Inside a sewer camera, two identical supports carry the pick-up tube in its deflection yoke. All sizes are from the tube's axis.

1. The yoke is 37.9 mm in diameter. Tube and lens weigh 0.55 kg together.
2. The lens screws into the front of the yoke and moves with it. The yoke slides along its axis until its front stands 9 mm ahead of the front support, and is then locked from one side. This puts the lens 3 mm behind the camera's window, which comes with the housing.
3. A flat tray lies 21 mm below the axis and a circuit board 21 mm above it. Each is fixed to every support by two M3 screws, 17 mm either side of the centre.
4. The camera's housing, 68 mm in bore, slides over the supports afterwards.
5. Nothing may short-circuit the deflection field or scratch the bore.
6. The space is dry and sealed. 300 a year.

Acetal meets the awkward needs together: it does not conduct, it lets the yoke slide into place, and it will not mark the aluminium bore. At 300 a year the holders are milled from 10 mm plate.

The outline is a 67.6 mm disc, 0.2 mm clear of the housing all round, so the housing also steadies it. Flats 42 mm apart seat the tray below and the board above. The yoke passes through a 38 mm bore.

Above and below that bore only 2 mm of material remains on the centre line, too little for a thread. At 17 mm to the side the bore has curved away, and a 7.5 mm deep M3 hole still leaves at least 1.5 mm of wall.

An M4 hole runs in from one side to the bore. A set screw there locks the yoke, and is reached before the housing goes on.

CAD program (CadQuery, mm):

```python
"""Yoke holder."""

import cadquery as cq

TRAY_DROP = 21
HOLDER_T = 10
HOLDER_D = 67.6
HOLDER_SCREW_Y = 17
HOLDER_TAP = 7.5
YOKE_D = 38

holder = (
    cq.Workplane("XY")
    .circle(HOLDER_D / 2)
    .circle(YOKE_D / 2)
    .extrude(HOLDER_T / 2, both=True)
    .intersect(cq.Workplane("XY").box(HOLDER_D + 2, 2 * TRAY_DROP, HOLDER_T))
)

taps = (
    cq.Workplane("XZ", origin=(0, TRAY_DROP, 0))
    .pushPoints([(-HOLDER_SCREW_Y, 0), (HOLDER_SCREW_Y, 0)])
    .circle(3 / 2)
    .extrude(HOLDER_TAP)
)
holder = holder.cut(taps).cut(taps.mirror("XZ"))

# set screw that locks the yoke
holder = holder.cut(cq.Workplane("YZ").circle(4 / 2).extrude(HOLDER_D / 2))

result = holder
```
